- Stiffens a large cabinet door so that it presses evenly on its dust seal.
- Datum: the centre of the door's inner face.
- Door: 2 mm sheet, 1060 mm wide and 1160 mm high, hinged on one side and latched at one point on the other.
- One stiffener lies 470 mm above the datum, another 470 mm below.
- The door closes over an opening 1012 mm wide and 1096 mm high; whatever is on its inner face must pass through.
- A cooler stands 37 mm behind the inner face, near the lower stiffener.
- The foam seal is squeezed from 3 to 2 mm.
- 300 a year.

With a single latch, the door's upper and lower edges would bow away from the foam. Each needs a stiff line across it, near the seal but inside the opening.

The rib is a plain angle of 2 mm DC01 with one bend: a 30 mm foot, welded flat to the door, and a 22 mm web standing inwards. Alone it has about 4300 mm⁴ against bowing, where a flat strip as wide as the foot has 20 mm⁴. The same sheet thickness as the door keeps the welds easy.

At 980 mm long it clears the opening by 16 mm at each end as the door shuts. The web leaves 15 mm to the cooler. A deeper web would be stiffer, but would use up that gap. Neither end has a hand, so one part serves above and below.

With one latch, the ribs do not make the door press evenly: on the latch side nothing holds their ends. The one latch sits 20 mm above mid-height, 450 mm from the upper rib, and even the door's whole width of 2 mm sheet has only about 700 mm⁴ between them. So 5 N at the rib's end lifts it by 1 mm, which is all the foam's squeeze, and the foam, 20 mm wide and squeezed to some 0.02 N/mm², pushes with about 200 N along half the upper edge. Nor is it enough to hold the ribs at both ends: over 1 m, 0.4 N/mm would bow a rib alone by 6 mm, and by 3 mm with the door's sheet to help it. Held in the middle too, it bows by only 0.15 mm.

The door's designer is therefore asked for four more latches: two in line with the first, 410 mm above and below the datum, and two at mid-width, 512 mm above and below it. The lower rib is turned foot upwards to make room for its middle latch. The door's sides are bare sheet and bow likewise, so the door's designer is also asked for a rib of this section along each, between the two, and for a third hinge at mid-height.

From the rib to the middle of the foam there are another 88 mm of bare sheet, which 0.4 N/mm would bend by 0.65 mm. So the seal's designer is asked for a softer foam, with at most 0.004 N/mm² at this squeeze, as soft polyurethane foam has. It pushes with 0.08 N/mm and bends that sheet by 0.13 mm. The middle latches are needed even then: held only at its ends, a rib would still bow by 0.6 mm with the door's sheet to help it.

Until door and seal have all this, the door does not press evenly. An angle also twists easily, which these sums leave out, so the squeeze is still to be measured all round on the first door.

The model, in build123d:

```python
"""Door rib. x = 0 is the door's inner face, and the web stands toward -x; z = 0 is the web's outer face, 470 mm above or below the door's centre. The foot points to that centre, so the lower rib is turned over."""

from build123d import *

SKIN = 2  # covers
DOOR_RIB = (30, 980, 22)


def at_y(y):
    return Plane.XZ.offset(-y)


def outline(plane, corners):
    """A sketch through the corners (u, v), rounded where a radius follows."""
    with BuildSketch(plane) as sketch:
        Polygon(*[c[:2] for c in corners], align=None)
        for u, v, radius in (c for c in corners if len(c) > 2):
            fillet(sketch.vertices().sort_by_distance((u, v, 0))[0], radius)
    return sketch.sketch


def folded(plane, path, t, radii=None):
    """The section of sheet that lies to the left of the path; each corner is a bend, of one thickness inside unless radii are given."""
    ways = [(Vector(b) - Vector(a)).normalized() for a, b in zip(path, path[1:])]
    lefts = [Vector(-w.Y, w.X) for w in ways]
    near, far = [], []
    for k, point in enumerate(path):
        before, after = lefts[max(k - 1, 0)], lefts[min(k, len(lefts) - 1)]
        other = Vector(point) + (before + after) * (t / (1 + before.dot(after)))
        if 0 < k < len(path) - 1:
            r, turns_left = radii[k - 1] if radii else t, before.cross(after).Z > 0
            near.append((*point, r + t * turns_left))
            far.append((other.X, other.Y, r + t * (not turns_left)))
        else:
            near.append(point)
            far.append((other.X, other.Y))
    return outline(plane, near + far[::-1])


foot, length, web = DOOR_RIB
with BuildPart() as part:
    extrude(folded(at_y(0), [(0, -foot), (0, 0), (-web, 0)], SKIN), length / 2, both=True)

result = part.part
```
